Three curved panels close the side of a round, welded aluminium table between its corner castings. Heights are measured down from the table's top, angles from the panel's middle.

- Space: from the deck's underside at 23 mm to the bottom plate at 340 mm, and between castings at 46.7° to each side.
- Twelve rib ends stand behind it at 1,065 mm radius, at 2.5, 12.5, 17.5, 27.5, 32.5 and 42.5° to each side. Each has four M10 threads, at 61, 143.5, 226 and 308.5 mm.
- An edge ring above has an inner radius of 1,074.6 mm and reaches down to 25.4 mm.
- A corner lifts with up to 99 kN. Assume that the two panels beside it carry all of it in shear.
- 24 panels a year.

The panel is a shear web as well as a cover. Its weakest section is a column of four 12 mm holes, which leaves (317 − 48) × 9.53 = 2,560 mm². Half of 99 kN gives 19 MPa there. Annealed 5052 yields in shear at about 50 MPa, so the welds at the edges may soften it.

5052-H32 sheet also rolls without trouble: at 1,070 mm radius the outer fibre stretches by only 0.45%. The blank, about 1,744 mm long, is laser cut and then rolled.

At 9.53 mm the panel fills the step between the rib ends and the edge ring's inner radius. The holes are 12 mm for M10 screws, which gives 1 mm all round for the error of rolling and for ribs that stand slightly off. The screws pull the panel to its curve before it is welded.

CAD program (CadQuery, mm):

```python
"""Rim panel."""

import cadquery as cq
from math import cos, radians, sin

TABLE_R = 1100
DECK_THICK = 23
RIM_THICK = 9.53
RING = 25.4
RIB_HEIGHT = 317
LONG_RIBS = (12.5, 27.5, 42.5)
SHORT_RIBS = (2.5, 17.5, 32.5)
RIM_ROWS = [61 + 82.5 * k for k in range(4)]
BLOCK_ANGLE = 13.3
DECK_R = TABLE_R - RING
RIM_R = DECK_R - RIM_THICK
RIM_ANGLE = 120 - 2 * BLOCK_ANGLE
BLOCK_HEIGHT = DECK_THICK + RIB_HEIGHT
BOTH = (1, -1)


def polar(r, angle):
    return r * cos(radians(angle)), r * sin(radians(angle))


RIM_COLUMNS = [side * angle for angle in LONG_RIBS + SHORT_RIBS for side in BOTH]

rim = (
    cq.Workplane("XY", origin=(0, 0, -BLOCK_HEIGHT))
    .moveTo(*polar(RIM_R, -RIM_ANGLE / 2))
    .lineTo(*polar(DECK_R, -RIM_ANGLE / 2))
    .threePointArc((DECK_R, 0), polar(DECK_R, RIM_ANGLE / 2))
    .lineTo(*polar(RIM_R, RIM_ANGLE / 2))
    .threePointArc((RIM_R, 0), polar(RIM_R, -RIM_ANGLE / 2))
    .close()
    .extrude(RIB_HEIGHT)
)

column = (
    cq.Workplane("YZ", origin=(RIM_R - 1, 0, 0))
    .pushPoints([(0, -row) for row in RIM_ROWS])
    .circle(12 / 2)
    .extrude(RIM_THICK + 2)
)
for angle in RIM_COLUMNS:
    rim = rim.cut(column.rotate((0, 0, 0), (0, 0, 1), angle))

result = rim
```
